This is the fixed half of a drone arm's folding joint. The origin is on the arm's axis at the pivot's station; x runs outward, z up.

- Inboard tube: 38 mm diameter, flats at y = ±16.5, ending at x = 3. M3 threads above and below at x = −55 and −25, and in both flats at −54 and −29.
- Moving half: a knuckle 41.6 mm high on an M5 bolt at y = 25, in bushes 8 mm outside. Its 36 mm sleeve reaches x = 63 when open. It folds 112 degrees toward +y.
- Locking collar over both halves: 41.5 mm bore, 6 mm pitch thread for 44 mm crests, crossing +y at x = 14, 8 degree cone from x = 46.
- Parking clip: 41.6 mm high and 11 mm thick, on an M4 bolt at y = −34; stop it 38 degrees from x toward −y.
- Cables: 26 mm passage. A rubber bung shuts the tube's end; its flange, 31 mm across and 1 mm thick, lies between tube and hinge.

A rotor lifts with 117 N at x = 370. Outdoor use; 24,000 a year.

At the joint's face, x = 7, the rotor bends the arm with 117 N x 363 mm = 42 N m. Two ears alone would leave that to the bolt, so a half-round tongue runs on to x = 53 and cradles the moving sleeve. It carries its half of the thread and the cone, and the collar binds both. Over 46 mm the couple is about 920 N.

At 24,000 a year I mould it in glass-filled nylon. The tube's sleeve has 3 mm walls and eight screw bosses. Its inner 38 mm is straight, with 0.1 mm play a side; beyond that it widens toward the mouth for draft. The ears are about 7 mm thick but pocketed to floors of about 2 mm, which leaves ribs round both pivots. Their draft closes the gap on knuckle and clip just inside each bolt. Three ribs stop the clip. The tongue's root is rounded R1.

CAD program (CadQuery, mm):

```python
"""Inner hinge."""

import math
import cadquery as cq

X, Y, Z = cq.Vector(1, 0, 0), cq.Vector(0, 1, 0), cq.Vector(0, 0, 1)
BOTH = (1, -1)
DRAFT = 0.7
COVE, RIB_COVE, STEP_COVE = 1.5, 1, 0.5  # inside corners of mouldings: between walls, at ribs and bosses, and at low steps
PIVOT_R, PIVOT_Y = 332, 25  # fold pivot: from the centre, beside the arm's axis
FOLD = 112
CABLE_BORE = 26
INNER_H = 38
INNER_W = 33
BUNG_FLANGE = (31, 1)
INNER_TO = PIVOT_R + 3
FIT = 0.1  # play a side in moulded seats
SEAT_GRIP = 38  # a deeper seat widens toward its mouth
SLEEVE_FROM, SLEEVE_WALL = -68, 3  # hinge sizes run from the pivot, outward
SLEEVE_SCREWS, SIDE_SCREWS, PLUG_X = (-55, -25), (-54, -29), -40
EAR_IN, EAR_OUT, EAR_BACK, FLANGE_X = 21, 28, -22, 7
GAP_FLOOR = 11.5  # the rooms between the ears end so far from the axis
KNUCKLE_HALF = 20.8
BUSH_D = 8
OUTER_SLEEVE_D = 36
CONE_FROM, TONGUE_TO, CONE_ANGLE = 46, 53, 8  # the collar's cone draws the tongue onto the sleeve, and locks itself
THREAD_ROOT, THREAD_DEPTH, THREAD_PITCH, THREAD_CREST, THREAD_FIRST, THREAD_TURNS = 41, 1.5, 6, 1.2, 14, 4
CLIP_Y = -34
CLIP_T = 11
CLIP_CELL_PITCH, CLIP_STOP_X, CLIP_STOP_T = 9.2, (3.5, 10.5), 2.6
CLIP_ANGLE = FOLD - 60 - 90


def tan(angle):
    return math.tan(math.radians(angle))


def spread(count, pitch):
    return [(i - (count - 1) / 2) * pitch for i in range(count)]


def peg(at, way, d, length, draft=0):
    """A pin, boss or hole that narrows along its way."""
    at, way = cq.Vector(at), cq.Vector(way)
    if draft:
        return cq.Solid.makeCone(d / 2, d / 2 - length * tan(draft), length, at, way)
    return cq.Solid.makeCylinder(d / 2, length, at, way)


def block(x0, x1, y0, y1, z0, z1):
    corner = (min(x0, x1), min(y0, y1), min(z0, z1))
    return cq.Workplane("XY", origin=corner).box(abs(x1 - x0), abs(y1 - y0), abs(z1 - z0), centered=False)


def rectangle(x0, x1, y0, y1):
    return [(x0, y0), (x1, y0), (x1, y1), (x0, y1)]


def inset(outline, by):
    points = [cq.Vector(*p) for p in outline]
    pairs = list(zip(points, points[1:] + points[:1]))
    hand = math.copysign(1, sum(a.cross(b).z for a, b in pairs))
    inward = [Z.cross(b - a).normalized() * hand for a, b in pairs]
    moved = [p + (inward[i - 1] + inward[i]) * (by / (1 + inward[i - 1].dot(inward[i]))) for i, p in enumerate(points)]
    return [(p.x, p.y) for p in moved]


def drafted(outline, z0, z1, draft=DRAFT, plane=cq.Plane.named("XY")):
    """A prism that narrows from z0 to z1."""
    levels = [(z0, 0), (z1, abs(z1 - z0) * tan(draft))]
    low, high = [[plane.toWorldCoords((x, y, z)) for x, y in inset(outline, by)] for z, by in levels]
    sides = [(low[i - 1], low[i], high[i], high[i - 1]) for i in range(len(outline))]
    faces = [cq.Face.makeFromWires(cq.Wire.makePolygon(corners, close=True)) for corners in (low, *sides, high)]
    return cq.Workplane(obj=cq.Solid.makeSolid(cq.Shell.makeShell(faces)))


def sharp_edges(body, inside=False):
    """The sharp edges of a body: its outside corners, or its inside ones."""
    solid = body.solids().val()
    found = []
    for edge in solid.Edges():
        faces = edge.ancestors(solid, "Face").Faces()
        if len(faces) != 2:
            continue
        middle = edge.positionAt(0.5)
        one, other = [face.normalAt(middle) for face in faces]
        if one.cross(other).Length > 0.05:
            # a step out of one face and behind the other meets material only at an inside corner
            if solid.isInside(middle + (one - other).normalized() * 0.01) == inside:
                found.append(edge)
    return found


def coved(pocket, radius, mouth=">Z"):
    """A pocket that leaves no sharp inside corner in the plastic. Its mouth, which looks that way, stays sharp."""
    rim = pocket.faces(mouth).edges().vals()
    edges = [edge for edge in sharp_edges(pocket) if not any(edge.isSame(other) for other in rim)]
    return pocket.newObject(edges).fillet(radius)


def flat_sided(grow, x0, x1, draft=0):
    """The inner tube's section, grown by so much a side, along x; it narrows from x0 to x1."""
    half, tall = INNER_W / 2 + grow, INNER_H
    tube = cq.Workplane(obj=peg((x0, 0, 0), X * (x1 - x0), INNER_H + 2 * grow, abs(x1 - x0), draft))
    return tube.intersect(drafted(rectangle(-half, half, -tall, tall), x0, x1, draft, cq.Plane.named("YZ")))


def thread_turn(root_r, crest_r, crest_w):
    """One right-hand turn of the collar's thread about z, flanks at 30 degrees, starting on +x."""
    foot = crest_w / 2 + (crest_r - root_r) * tan(30)
    return (
        cq.Workplane("XZ")
        .polyline([(root_r, -foot), (crest_r, -crest_w / 2), (crest_r, crest_w / 2), (root_r, foot)])
        .close()
        .sweep(cq.Wire.makeHelix(THREAD_PITCH, THREAD_PITCH, root_r), isFrenet=True)
    )


SIDE = cq.Plane.named("XZ")  # sketches in x and z


def thread_band():
    """This hinge half's share of the thread, below y = 0."""
    root = THREAD_ROOT / 2
    ridge = thread_turn(root - 0.4, root + THREAD_DEPTH, THREAD_CREST).val()
    ridges = [
        ridge.moved(cq.Location(cq.Plane.named("YZ", (THREAD_FIRST + THREAD_PITCH * i, 0, 0))))
        for i in range(THREAD_TURNS)
    ]
    tip = root - (TONGUE_TO - CONE_FROM) * tan(CONE_ANGLE)
    core = (
        cq.Workplane("XY")
        .polyline([(FLANGE_X + 1, 0), (FLANGE_X + 1, root), (CONE_FROM, root), (TONGUE_TO, tip), (TONGUE_TO, 0)])
        .close()
        .revolve(360, (0, 0, 0), (1, 0, 0))
        .rotate((0, 0, 0), (1, 0, 0), -45)
    )
    return core.union(cq.Workplane("XY").newObject(ridges)).intersect(block(0, TONGUE_TO + 1, 0, -30, -30, 30))


EAR_PLAN = [(FLANGE_X - 0.5, CLIP_Y - 4), (FLANGE_X, 0), (FLANGE_X - 0.4, PIVOT_Y + 4), (3, PIVOT_Y + 7.5), (EAR_BACK + 3.3, PIVOT_Y + 7.5), (EAR_BACK + 0.3, PIVOT_Y + 4),
            (EAR_BACK, 14), (-FLANGE_X, 0), (0.5 - FLANGE_X, CLIP_Y - 4), (-3, CLIP_Y - 7), (3, CLIP_Y - 7)]
EAR_POCKETS = (((-19, 29.5), (-19, 25), (-7, 25.5), (-7, 29.5)), ((-19, 23), (-19, 15), (-6.5, 21.5), (-6.5, 23.5)), ((-16, 13.5), (-11, 8.5), (-3.8, 19), (-5.5, 20)),
               ((-9, 7), (-4, 2.5), (0, 18), (-2.2, 18)), ((-1.5, 2), (4, 2), (4, 18), (1.8, 18)), ((-4, -1), (-4, -13), (4, -13), (4, -1)), ((-4, -15), (-4, -28), (4, -28), (4, -15)))


def sleeve_screw_seats():
    """Where the heads bear, and the way out."""
    top, side = INNER_H / 2 + FIT + SLEEVE_WALL + 0.9, INNER_W / 2 + FIT + SLEEVE_WALL + 0.9
    return [*((cq.Vector(x, 0, s * top), Z * s) for x in SLEEVE_SCREWS for s in BOTH),
            *((cq.Vector(x, s * side, 0), Y * s) for x in SIDE_SCREWS for s in BOTH)]


def sleeve_seat():
    floor = INNER_TO - PIVOT_R
    lead = floor - SEAT_GRIP - SLEEVE_FROM + 1
    return [flat_sided(FIT, floor - SEAT_GRIP, floor),
            flat_sided(FIT + 0.02 + lead * tan(0.55), SLEEVE_FROM - 1, floor - SEAT_GRIP, 0.55),
            peg((0, 0, 0), X, CABLE_BORE, FLANGE_X + 1, 2),
            peg((floor, 0, 0), X, BUNG_FLANGE[0] + 0.4, BUNG_FLANGE[1], 2)]


def clip_stops():
    """Three ribs; the parking clip lies against their tips where the next arm can enter it."""
    near, far = CLIP_STOP_X
    reach, way = CLIP_T / 2 + 0.02, math.radians(CLIP_ANGLE + 90)
    flank_x, flank_y = reach * math.cos(way), CLIP_Y + reach * math.sin(way)
    tip = [(x, flank_y + (x - flank_x) * tan(CLIP_ANGLE)) for x in (far - 0.3, near + 2)]
    plan = [(near, -14), (far, -14), *tip, (near + 0.3, tip[1][1] + 3)]
    outline = cq.Workplane("XY", origin=(0, 0, -EAR_IN)).polyline(plan).close().extrude(2 * EAR_IN)
    return [
        drafted(rectangle(0, far + 1, z - CLIP_STOP_T / 2, z + CLIP_STOP_T / 2), 14, 40, DRAFT, SIDE).intersect(outline)
        for z in spread(3, CLIP_CELL_PITCH)
    ]


def ear_gaps(sleeve):
    """The rooms between the ears. Their draft closes them on the knuckle, and on the clip, just inside each pivot."""
    def gap(pivot, *steps):  # each from x, to x, down to y
        side, mouth = math.copysign(1, pivot), 44
        half = KNUCKLE_HALF + (mouth - abs(pivot) + 2.5) * tan(DRAFT)
        first, second = [drafted(rectangle(a, b, -half, half), -side * mouth, -side * floor, DRAFT, SIDE) for a, b, floor in steps]
        return coved(first.union(second).cut(sleeve), RIB_COVE, ">Y" if pivot > 0 else "<Y")

    return [gap(PIVOT_Y, (-11, 3, GAP_FLOOR), (-11, 10, INNER_W / 2 + FIT + SLEEVE_WALL)),
            gap(PIVOT_Y, (EAR_BACK + 2.7, -13.5, 14.5), (-16.5, -13.5, GAP_FLOOR)),
            gap(CLIP_Y, (-4, 3.5, GAP_FLOOR), (-10, 10, 26))]


sleeve = flat_sided(FIT + SLEEVE_WALL, SLEEVE_FROM, FLANGE_X - 1)
upper = block(SLEEVE_FROM - 10, 30, -40, 40, 0, EAR_OUT)

bossed = sleeve.union(flat_sided(FIT + SLEEVE_WALL + 0.7, SLEEVE_FROM, SLEEVE_FROM + 2.5))
for at, out in sleeve_screw_seats():
    bossed = bossed.union(peg(at - out * 3, out, 7.5, 3))
for s in BOTH:
    bossed = bossed.union(peg((PLUG_X, 0, s * (INNER_H / 2 + 1.5)), Z * s, 13, 3, 3))  # solid round pads, above and below
bossed = bossed.newObject(sharp_edges(bossed, inside=True)).fillet(STEP_COVE)

hinge = drafted(EAR_PLAN, 0, EAR_OUT).union(bossed.intersect(upper))
corners = [edge for edge in sharp_edges(hinge, inside=True) if edge.positionAt(0.5).x > EAR_BACK - 1]
hinge = hinge.newObject(corners).fillet(COVE)

# the tongue's root
root_x, root_r = FLANGE_X - 0.4, THREAD_ROOT / 2
bend = RIB_COVE * (1 - math.sqrt(0.5))
tongue_root = (
    cq.Workplane("XY")
    .moveTo(root_x - 1, 0)
    .lineTo(root_x - 1, root_r + RIB_COVE + FIT)
    .lineTo(root_x, root_r + RIB_COVE + FIT)
    .lineTo(root_x, root_r + RIB_COVE)
    .threePointArc((root_x + bend, root_r + bend), (root_x + RIB_COVE, root_r))
    .lineTo(root_x + 1.4, root_r)
    .lineTo(root_x + 1.4, 0)
    .close()
    .revolve(360, (0, 0, 0), (1, 0, 0))
    .intersect(block(0, 20, 0, -30, 0, 30))
)
hinge = hinge.union(tongue_root)

for pocket in EAR_POCKETS:
    hinge = hinge.cut(coved(drafted(pocket, EAR_OUT + 0.1, EAR_IN + 2, 2), RIB_COVE))
hinge = hinge.mirror("XY", union=True)
for room in ear_gaps(sleeve):
    hinge = hinge.cut(room)
hinge = hinge.union(thread_band())
for rib in clip_stops():
    hinge = hinge.union(rib)
hinge = hinge.cut(peg((FLANGE_X, 0, 0), X, OUTER_SLEEVE_D + 2 * FIT, TONGUE_TO))  # the tongue cradles the outer sleeve
for seat in sleeve_seat():
    hinge = hinge.cut(seat)
for at, out in sleeve_screw_seats():
    hinge = hinge.cut(peg(at, out * -1, 3.3, 5.5))
for y, d in ((PIVOT_Y, BUSH_D), (CLIP_Y, 4.2)):
    hinge = hinge.cut(peg((0, y, -EAR_OUT), Z, d, 2 * EAR_OUT))

result = hinge
```
